A photometer measures water samples in a standard cuvette, 12.5 mm square and 45 mm tall. This part, 3,000 a year, holds the cuvette upright in the beam. Heights are from its foot.

- Below: a plastic base with a peg 12.6 mm square and 8.5 mm high, on which the cuvette stands. The peg has a pilot hole for a 2.2 mm screw in its left side, at 4.5 mm.
- Beam: horizontal, left to right, at 17 mm, about 4.5 mm tall. Stray reflections disturb the reading.
- Spring: a strip 12 mm wide, held by the same screw on the left outside. It bends over at 42.7 mm, and its nose comes down inside to 25.9 mm. It presses the cuvette to the right with 1.8 N. The strip has an 8 mm hole for the beam at 17 mm, and its nose is forked, with a gap 8 mm wide, so it touches only the edges of the cuvette's face.
- The cuvette's left and right faces carry the beam and must not be rubbed in the middle.
- It goes in easily with wet gloves, and at least 8 mm stays free to hold.
- Water samples run over it, and it is rinsed.

The section is the same over the whole height, so the holder is sawn from an extruded aluminium profile, 16 mm square outside, and the openings are cut afterwards. Black anodising keeps reflections down and protects it from water.

The pocket is 12.8 mm square, which leaves the cuvette 0.3 mm. Along the beam the spring takes up that play by pressing it to the right wall, always the same one. That wall is set back by 0.4 mm over its middle 8 mm, so it touches only the edges of the cuvette's face.

At 39 mm high it leaves 8.5 + 45 - 39 = 14.5 mm of the cuvette free above its rim. A 0.6 mm bevel leads the cuvette in.

From 24 mm upward the left wall has a notch 12.4 mm wide, through which the 12 mm spring reaches the cuvette. Two 8 mm holes at 17 mm pass the beam with room to spare. A 2.5 mm hole at 4.5 mm takes the screw that holds both spring and holder to the peg.

The part in FreeCAD (millimetres):

```python
"""Cell holder, with its foot on z = 0. BEAM_Z, HOLDER_TOP, NOTCH_Z, BLOCK_Z and LEAF_SCREW_Z are heights in the whole instrument, where the foot is at 80."""

import FreeCAD as App
import Part
from FreeCAD import Vector


def rect(x0, x1, y0, y1, z):
    return Part.makePolygon([Vector(x0, y0, z), Vector(x1, y0, z), Vector(x1, y1, z), Vector(x0, y1, z), Vector(x0, y0, z)])


BEAM_Z = 97
HOLDER, HOLDER_R, POCKET, HOLDER_TOP, WINDOW_D, LEAD_IN = 16, 0.5, 12.8, 119, 8, 0.6
RELIEF, RELIEF_W, NOTCH_W, NOTCH_Z = 0.4, 8, 12.4, 104  # wall and leaf touch only the edges of the cuvette's windows
BLOCK_Z = 80
LEAF_SCREW_Z = 84.5

POCKET_SECTION = [Vector(x * POCKET / 2 + dx, y * w / 2, 0) for x, dx, y, w in ((-1, 0, -1, POCKET), (1, 0, -1, POCKET), (1, 0, -1, RELIEF_W), (1, RELIEF, -1, RELIEF_W),
                                                                              (1, RELIEF, 1, RELIEF_W), (1, 0, 1, RELIEF_W), (1, 0, 1, POCKET), (-1, 0, 1, POCKET))]

height, half = HOLDER_TOP - BLOCK_Z, POCKET / 2
part = Part.makeBox(HOLDER, HOLDER, height, Vector(-HOLDER / 2, -HOLDER / 2, 0))
part = part.makeFillet(HOLDER_R, [e for e in part.Edges if e.BoundBox.ZLength > height / 2])

pocket = Part.Face(Part.makePolygon(POCKET_SECTION + POCKET_SECTION[:1])).extrude(Vector(0, 0, height))
part = part.cut(pocket)

wide = half + LEAD_IN
lead_in = Part.makeLoft([rect(-half, half, -half, half, height - LEAD_IN), rect(-wide, wide, -wide, wide, height)], True, True)
part = part.cut(lead_in)

# lets the leaf's nose into the pocket
notch = Part.makeBox(HOLDER / 2, NOTCH_W, height, Vector(-HOLDER * 3 / 4, -NOTCH_W / 2, NOTCH_Z - BLOCK_Z))
part = part.cut(notch)

along_x = App.Rotation(Vector(0, 1, 0), Vector(0, 0, 1), Vector(1, 0, 0))
window = Part.makeCylinder(WINDOW_D / 2, 2 * HOLDER)
window.Placement = App.Placement(Vector(-HOLDER, 0, BEAM_Z - BLOCK_Z), along_x)
part = part.cut(window)

leaf_screw = Part.makeCylinder(1.25, HOLDER)
leaf_screw.Placement = App.Placement(Vector(-HOLDER, 0, LEAF_SCREW_Z - BLOCK_Z), along_x)
part = part.cut(leaf_screw)

result = part.removeSplitter()
Part.show(result)
```
